Two 6001 ball bearings share one motor shaft, and their inner rings have to be kept apart while an M5 end screw clamps the stack. I need the piece that goes between them.

The shaft is 12.01 mm in diameter. The rings' facing ends are 11.25 mm apart and measure 12 to 17.1 mm across. The outer rings, which stand still in a 28 mm bore, must not be touched. The upper outer ring is fixed; the lower one floats on a spring washer, so the bearings find their own preload.

Besides the clamping force, up to 150 N of propeller thrust passes through the piece. It turns at up to 4,000 rpm in damp air. Four motors an aircraft make 800 a year.

A plain sleeve does this. Its outside is 15 mm: well inside the 17.1 mm ring ends, so it bears only on the turning rings and stays clear of the seals and everything that stands still.

The bore is 12.1 mm, so it slides over the 12.01 mm shaft without a press, yet can't sit far enough off centre to disturb the balance. The 1.45 mm wall has 62 mm² of section. The M5 screw can clamp with about 5 kN, which is 81 MPa; the 150 N of thrust adds at most 2.4 MPa. Aluminium 6061-T6 yields at about 275 MPa, so it is ample, and light.

It is turned from bar and faced to 11.25 mm. Since the lower outer ring floats, this length needn't match the housing to a hundredth. The two ends do have to be parallel, or clamping would tilt the rings and bend the shaft.

CAD program (CadQuery, mm):

```python
"""Inner spacer."""

import cadquery as cq

BEARING_BORE = 12
BEARING_W = 8
WAVE_H = 1.5
CIRCLIP_T = 1.2
CIRCLIP_GROOVE = (-0.45, 0.85)
SHIM_T = 0.5
SHIM_Z = CIRCLIP_GROOVE[0] + CIRCLIP_T
BEARING_ZS = (SHIM_Z + SHIM_T + WAVE_H, 22)

SPACER_ZS = (BEARING_ZS[0] + BEARING_W, BEARING_ZS[1])

result = (
    cq.Workplane("XY", origin=(0, 0, SPACER_ZS[0]))
    .circle(7.5)
    .circle(BEARING_BORE / 2 + 0.05)
    .extrude(SPACER_ZS[1] - SPACER_ZS[0])
)
```
